Each of the 18 air nozzles in a cleanroom air shower is a hollow steel ball of 80 mm that is aimed by hand, up to 30° any way, and must then stay put; one part behind it has to grip it, press it into its conical front seat and seal it against 375 Pa. Measured backward from the ball's centre, a flat steel ring with a 78 mm bore lies at 10 mm and backs this part, and three posts of 7.1 mm diameter stand in front of the ring on a 97 mm circle. The ball's open back begins 50° behind its equator, its spout ends 42 mm in front of the centre, some 0.7 N m should turn it, cleaners' isopropanol may reach it, and the yearly need is 4,500.

Grip, spring and seal all come from one rubber ring. EPDM stands isopropanol, and 4,500 a year justify a simple press mould.

The seat is a sphere of 39.3 mm radius for a ball of 40, so it is 0.7 mm tight all round. I estimate 0.7 N m to turn the ball, or 0.7 / 0.042 = 17 N at the spout's tip. That depends on friction and has to be tested.

The liner runs from 1 to 10 mm behind the ball's centre and ends on the steel ring. It touches the ball up to 14.5° behind the equator (sin⁻¹ 10/40). At full tilt the ball's open edge comes to 50 - 30 = 20°, so the seal never runs off it.

Starting behind the centre, the bore only narrows, from 78.6 to 76.0 mm, and the core pulls out without an undercut. The mould parts at the wide end. The core's tip shuts against the mould's floor at the narrow end, and flash there has to be trimmed off the seat's edge.

The outside is 88 mm when free, and the three posts leave 89.9 mm between them. But the ball stretches the liner, and rubber keeps its volume: the outside grows to 2 × √(44² + 40² - 39.3²) = 89.3 mm. That clears each post by 0.3 mm, and the ball centres the liner. An outside of 89.5 mm, with a seat 0.6 mm tight, would clear the posts only when free: it would grow to 2 × √(44.75² + 40² - 39.4²) = 90.6 mm, and each post would dent it by 0.3 mm and make the ball harder to turn. At 88 mm the wall is about an eighth thinner, which alone would leave some 0.6 N m. The tighter seat makes up for that: 0.7 × 7/8 × 0.7 / 0.6 = 0.7 N m. The test has to be done at this size.

The part in FreeCAD (millimetres):

```python
"""Nozzle liner. About the ball's centre; its seat is tight on the ball."""

import FreeCAD as App
import Part
from FreeCAD import Vector

BALL_D = 80
BALL_DEPTH = 36
RING_DEPTH = 46
LINER_D, LINER_L, LINER_GRIP = 88, 9, 0.7  # about 0.7 N m turn the ball, which stretches the outside to 89.3, clear of the posts

back = RING_DEPTH - BALL_DEPTH
liner = Part.makeCylinder(LINER_D / 2, LINER_L, Vector(0, 0, back - LINER_L))
ball = Part.makeSphere(BALL_D / 2 - LINER_GRIP)

result = liner.cut(ball)
Part.show(result)
```
